A robot arm's cover has a shallow recess with a domed panel in it, and this ring fills the joint between the two as a band in the company's blue. The recess is 2.5 mm deep with a sharp corner. Its outline is a rounded square, |x|^2.7 + |y|^2.7 = 72.15^2.7 in mm about the centre. The panel has the same form with 67.85 in place of 72.15, and its edge is 2.5 mm high. It hides the cover's screws, and peels off for service. In the recess floor, at the middle of each side, is a pocket 0.7 mm deep. The ring may stand up to 0.5 mm proud of the cover. It carries no load, but is wiped down and knocked by boxes at 0 to 50 °C. We need 2400 a year.

The colour has to survive knocks, so it goes right through the material: PC-ABS, injection moulded, which 2400 a year justifies. The ring keeps the neighbours' outline, with 72 mm to the outer flats and 68 mm to the inner ones. That makes it 4 mm wide in a 4.3 mm gap, with 0.15 mm free on each side for the scatter of three mouldings. The outer gap also takes the adhesive, which holds the ring to the cover. The inner gap stays dry, so that the panel still peels off.

It is 2.8 mm high, so it stands 0.3 mm proud of both cover and panel edge. A small difference in height between those two then doesn't show. The section is a plain rectangle with square lower edges, which seat in the sharp corner of the recess. The walls are straight, as they are short enough to leave the mould without draft. The gate goes on the underside, where one of the four pockets takes its stub. The outline repeats every quarter turn, so the ring fits any way round.

CAD program (CadQuery, mm):

```python
"""Large trim ring. The ring that closes the joint between a cap and its panel."""

import math
import cadquery as cq

PANEL_HALF = 70  # to the middle of the trim ring
PANEL_FULLNESS = 2.7  # exponent of the rounded square
TRIM_WIDTH = 4
TRIM_HEIGHT = 2.8


def circle_of(pcd, count, start=0):
    """x, y of evenly spaced points on a circle of diameter pcd."""
    angles = [math.radians(start + 360 * k / count) for k in range(count)]
    return [(pcd / 2 * math.cos(a), pcd / 2 * math.sin(a)) for a in angles]


RAYS = circle_of(2, 32)


def rounded_square(half):
    return [half / (abs(c) ** PANEL_FULLNESS + abs(s) ** PANEL_FULLNESS) ** (1 / PANEL_FULLNESS) for c, s in RAYS]


def outline(radii):
    return [(r * c, r * s) for r, (c, s) in zip(radii, RAYS)]


def trim_outlines(half):
    return [outline(rounded_square(half + side * TRIM_WIDTH / 2)) for side in (1, -1)]


outer, inner = trim_outlines(PANEL_HALF)
knots = list(range(len(RAYS) + 1))
trim = (
    cq.Workplane("XY")
    .spline(outer, periodic=True, parameters=knots, makeWire=True)
    .spline(inner, periodic=True, parameters=knots, makeWire=True)
    .extrude(TRIM_HEIGHT)
)

result = trim
```
